This is the centre of the wheel that turns a rubber track round at its free end. A disc of 200 mm diameter and 20 mm thickness, with a 50 mm hole, sits at mid-length. The wheel runs on a fixed axle of 24.95 mm, between two yoke arms whose inner faces are 96 mm apart. Two lined bushes, 25 × 28 × 25 mm, carry it, with a 25 × 32 × 4 mm shaft seal outside each. When the track pulls its hardest, the wheel bears about 8 kN. It turns slowly in mud and water. The cranes use 400 a year.

Mud is the enemy here, so the seals go at the very ends. I make the hub 95 mm long, which leaves 1 mm in all between the yoke arms. Each end has a 32 mm seat, 4.5 mm deep, for the seal. Between the seats runs a plain 28 mm bore for both bushes. They see 8,000 N / (2 × 25 × 25 mm²) = 6.4 MPa, which is light.

The outside is 49.8 mm, so the disc slips on with 0.2 mm of play before welding. S355 takes that weld well. Welding pulls the bore out of round, so the hub is turned from hollow bar with stock inside, and its seats are reamed once the disc is on.

CAD program (CadQuery, mm):

```python
"""Idler hub."""

import cadquery as cq

IDLER_HUB_D = 50
IDLER_HUB_L = 95
SEAL_D, SEAL_W = 32, 4
PIN_PLAY = 0.2
END_PLAY = 0.5


def wheel_bore(body):
    """Seats for two bushes 25 x 28 and their seals, from the upper end down."""
    return (
        body.faces(">Z").workplane().hole(28)
        .faces(">Z").workplane().hole(SEAL_D, SEAL_W + END_PLAY)
        .faces("<Z").workplane().hole(SEAL_D, SEAL_W + END_PLAY)
        .edges(cq.selectors.RadiusNthSelector(0)).chamfer(1)
        .faces("<Z or >Z").edges(cq.selectors.RadiusNthSelector(0)).chamfer(0.5)
    )


r, end = (IDLER_HUB_D - PIN_PLAY) / 2, IDLER_HUB_L / 2
hub = (
    cq.Workplane("XY", origin=(0, 0, -end))
    .circle(r)
    .extrude(IDLER_HUB_L)
    .faces("<Z or >Z")
    .edges()
    .chamfer(1)
)

result = wheel_bore(hub)
```
